Sideways knocks must not shift a quadcopter's rotor tube in its bearings: a 5 g landing on one side pushes with about 44 N along the tube. This part fixes the tube, 9.96 mm phenolic laminate with a 7 mm bore, against the 11.6 mm inner ring of a 10 x 15 x 4 mm bearing, and must not rub on the outer ring. The bearing's face is 18.5 mm from the tube's middle, and a rubber lining covers the tube up to 8 mm from it. The part turns with the tube under a plate 10.5 mm above the axis, and it is set and tightened from above before that plate goes on, 4,000 times a year.

The part must hold 44 N along a laminate tube that a set screw would crush, so it is a slit ring that grips all round. An M2x6 screw at 0.2 N m pulls with about 0.2 / (0.2 × 0.002) = 500 N. At a friction of 0.15 on two sides that holds some 150 N, less what it takes to close the slit.

It is turned from 6061-T6 bar, with nose, rim and reamed 10 mm bore in one chucking, so that the nose runs true. The nose is 11.4 mm across and 0.5 mm high, and meets only the inner ring. The 19.5 mm outside clears the plate above by 0.75 mm.

The clamp is milled afterwards: a 0.8 mm slit, and a round-ended pocket 4.2 mm wide for the screw's head. In a 7 mm wide ring that leaves 1.4 mm of metal on each side to carry the jaw.

The part in FreeCAD (millimetres):

```python
"""Collar. A slit clamp, since a set screw would crush the laminate.

The tube's axis is z, z = 0 is the face away from the bearing, and -y is up."""

import FreeCAD as App
import Part
from FreeCAD import Vector

M2 = 2
M2_CLEAR = 2.2
BEARING_BORE = 10
COLLAR_D = 19.5
COLLAR_W = 7
NOSE_D = 11.4
NOSE_H = 0.5
HUB_BORE, EDGE = BEARING_BORE, 0.3
LEVER_HUB_R = 7.5
PINCH_X = 7.6
PINCH_END = 9.9
PINCH_SLIT = 0.8
PINCH_STEP = 5.6
COLLAR_SEAT = 2.2
COLLAR_POCKET = 4.2


def pinch(width, seat, pocket):
    """What makes a hub a clamp: the slit toward -x, the pocket of the screw's head toward -y, and the screw's hole. The screw is tightened to 0.2 N m."""
    slit = Part.makeBox(2 * PINCH_END, PINCH_SLIT, 3 * width,
                        Vector(-2 * PINCH_END, -PINCH_SLIT / 2, -3 * width / 2))

    # The pocket is round at its inner end and open toward -x
    x0, x1 = -2 * PINCH_END, -PINCH_STEP - pocket / 2
    z0, z1 = width / 2 - pocket / 2, width / 2 + pocket / 2
    a, b = Vector(x0, -seat, z0), Vector(x1, -seat, z0)
    c, d = Vector(x1, -seat, z1), Vector(x0, -seat, z1)
    outline = Part.Wire([
        Part.LineSegment(a, b).toShape(),
        Part.Arc(b, Vector(-PINCH_STEP, -seat, width / 2), c).toShape(),
        Part.LineSegment(c, d).toShape(),
        Part.LineSegment(d, a).toShape(),
    ])
    head = Part.Face(outline).extrude(Vector(0, -LEVER_HUB_R, 0))

    start = Vector(-PINCH_X, -seat, width / 2)
    clearance = Part.makeCylinder(M2_CLEAR / 2, seat, start, Vector(0, 1, 0))
    thread = Part.makeCylinder(M2 / 2, 2 * LEVER_HUB_R, start, Vector(0, 1, 0))
    return slit.multiFuse([head, clearance, thread])


collar = Part.makeCylinder(COLLAR_D / 2, COLLAR_W)
collar = collar.makeChamfer(EDGE, [e for e in collar.Edges if isinstance(e.Curve, Part.Circle)])
collar = collar.fuse(Part.makeCylinder(NOSE_D / 2, COLLAR_W + NOSE_H)).removeSplitter()
collar = collar.cut(Part.makeCylinder(HUB_BORE / 2, COLLAR_W + NOSE_H + 2, Vector(0, 0, -1)))
bore_edges = [e for e in collar.Edges
              if isinstance(e.Curve, Part.Circle)
              and abs(e.Curve.Radius - HUB_BORE / 2) < 1e-4
              and abs(e.CenterOfMass.z) < 1e-4]
collar = collar.makeChamfer(EDGE, bore_edges)
collar = collar.cut(pinch(COLLAR_W, COLLAR_SEAT, COLLAR_POCKET)).removeSplitter()

result = collar
Part.show(result)
```
